This shaft carries the rotor of a 3.5 kW hoist motor and drives a slip clutch at its front end.

Positions in mm along the axis, from the rear face of the front bearing, plus toward the clutch:
- front bearing 6206 (30 x 62 x 16): 0 to 16
- clutch drum, bore 25 with a keyway for an 8 x 7 key: 16 to 38
- end of another rod: 43, not to be touched
- laminated rotor core, bore 38: -174 to -14
- rear bearing 6205 (25 x 52 x 15): -225 to -210; a spring washer pushes its outer ring forward with 150 N
- lip seal for a 24 mm shaft: -234 to -227
- plastic fan, D-shaped bore for 20 mm with its flat 8.5 from the axis: -256 to -238

It runs at 1,400 rpm with 24 N m; the clutch slips at 33.3 N m. Up to 200 starts an hour. Drum and fan must not creep along the shaft. 3,000 a year.

Six seats in a row decide this shaft. It is thickest at the core and steps down both ways, so each part slides on from its own end. I turn it from C45 bar and grind the seats; it is 300 mm long.

The core's seat is 38.09 mm, a shrink fit in the 38 mm bore without a key. Even 10 MPa on its 19,100 mm², with a friction of 0.1, would hold 360 N m.

The bearings sit against shoulders of 38 and 32 mm. The spring washer pushes the rear bearing, the shaft and the front bearing forward together, so neither bearing needs a circlip. A grinding wheel can't cut a sharp corner where a seat meets its shoulder, so both bearing seats and the drum's seat each have a relief there, 0.5 mm deep and 2 mm wide. Its corners have a radius of 0.4 mm, so that it is no sharp notch. The plastic fan's seat can stay as turned.

The drum's seat has a keyseat 8 mm wide and 4 deep. Its rear end runs into the relief, where the shaft counts as a 20.5 mm round and sees 16 x 33,300 / (π x 20.5³) = 20 MPa when the clutch slips, which is low for C45. A circlip groove at 38 mm holds the drum, and the end at 41 stays 2 mm off the rod.

The fan needs little torque, so a milled flat drives it and a second circlip keeps it on.

The seal comes on from the fan's end, over the step from 20 to 24 mm. A 0.5 mm chamfer there would start at 23 mm, about the free bore of the lip, so its edge could nick the lip. The step therefore has a cone from 22 mm at -238 to 24 mm at -235, which ends 1 mm short of the seal and leaves the fan a shoulder 1 mm high.

The part in CadQuery (millimetres):

```python
"""Rotor shaft. It lies along z, plus toward the clutch; the brief's 0, the rear face of the front bearing, is at z = -158."""

import cadquery as cq

SHRINK = 0.09
JOURNAL = 0.01
SLIP = -0.02
RELIEF = (0.5, 2, 0.4)  # grinding relief: depth, width, radius
ROTOR_SEAL = (24, 35, 7)
SEAL_LEAD = (2, 3)  # the cone that leads the lip onto its land: what it takes off the diameter, length
BEARINGS = {6205: (25, 52, 15), 6206: (30, 62, 16)}
CIRCLIPS = {20: (19, 1.2, 2.6), 25: (23.9, 1.2, 3)}  # DIN 471: groove, thickness, width
DRUM_BORE = 25
DRUM_FLOOR = 22
STACK_Z = -332
ROTOR_BORE = 38
ROTOR_SEATS = (-383, -158)
FAN_Z = -396
FAN_BORE = 20
FAN_HUB = 18
FAN_FLAT = 8.5
DRUM_Z = ROTOR_SEATS[1] + BEARINGS[6206][2]


def turn(*points):
    """Revolves an outline of (diameter, z) about z."""
    outline = [(d / 2, z) for d, z in points]
    return cq.Workplane("XZ").polyline(outline).close().revolve(360, (0, 0, 0), (0, 1, 0))


def shaft(start, *steps, lead=0.5):
    """A stepped shaft from z = start through (diameter, z of its end). High steps have a chamfer, low ones are a short cone."""
    def edge(d, other, z, way):
        if d - other > 2 * lead + 1.8:
            return [(d - 2 * lead, z), (d, z + way * lead)][::way]
        return [(d, z + 2 * way * (0.1 < d - other < 1.8))]

    points, z = [(0, start)], start
    sizes = [0, *(d for d, _ in steps), 0]
    for before, (d, end), after in zip(sizes, steps, sizes[2:]):
        points += edge(d, before, z, 1) + edge(d, after, end, -1)
        z = end
    return turn(*points, (0, z))


def journal(number, z):
    """The step of a shaft that carries this bearing from z on."""
    return (BEARINGS[number][0] + JOURNAL, z + BEARINGS[number][2])


def keyseat(d, key, z):
    """DIN 6885 A seat on the shaft's +x side; key: width, height, length, depth in the shaft."""
    width, height, length, depth = key
    return cq.Workplane("YZ", origin=(d / 2 - depth, 0, z)).slot2D(length, width, 90).extrude(height)


def clip_groove(d, z, way=1):
    """DIN 471 groove that starts at z, the held part's face, and runs toward way; the circlip bears on its far flank."""
    floor, thick, _ = CIRCLIPS[d]
    end = z + way * (thick + 0.1)
    return turn((floor, z), (2 * d, z), (2 * d, end), (floor, end))


def relief(d, shoulder, way):
    """The neck that lets the grinding wheel run out where a seat of diameter d meets its shoulder; the seat runs toward way."""
    depth, width, r = RELIEF
    floor, end = d - 2 * depth, shoulder + way * width
    return turn((floor, shoulder), (2 * d, shoulder), (2 * d, end), (floor, end)).edges("%CIRCLE").fillet(r)


def seal_lead(d, z):
    """What is cut for the cone at the rear end z of a seal's land."""
    less, length = SEAL_LEAD
    return turn((d - less, z), (d + less, z + 2 * length), (d + less, z))


DRUM_KEY = (8, 7, 20, 4)
DRUM_KEY_Z = -131
FAR = 400  # past the end of any piece

rear, front = ROTOR_SEATS
fan_flat = (
    cq.Workplane("XY", origin=(0, 0, FAN_Z))
    .center((FAN_FLAT + 20) / 2, 0)
    .rect(20 - FAN_FLAT, 30)
    .extrude(-FAR)
)

result = (
    shaft(
        FAN_Z - FAN_HUB - 3,
        (FAN_BORE, FAN_Z),
        (ROTOR_SEAL[0], rear),
        journal(6205, rear),
        (32, STACK_Z - 10),
        (ROTOR_BORE + SHRINK, front),
        journal(6206, front),
        (DRUM_BORE + SLIP, DRUM_Z + DRUM_FLOOR + 3),
    )
    .cut(relief(BEARINGS[6205][0], rear + BEARINGS[6205][2], -1))
    .cut(relief(BEARINGS[6206][0], front, 1))
    .cut(relief(DRUM_BORE, DRUM_Z, 1))
    .cut(seal_lead(ROTOR_SEAL[0], FAN_Z))
    .cut(clip_groove(DRUM_BORE, DRUM_Z + DRUM_FLOOR))
    .cut(keyseat(DRUM_BORE, DRUM_KEY, DRUM_KEY_Z))
    .cut(fan_flat)
    .cut(clip_groove(FAN_BORE, FAN_Z - FAN_HUB, -1))
)
```
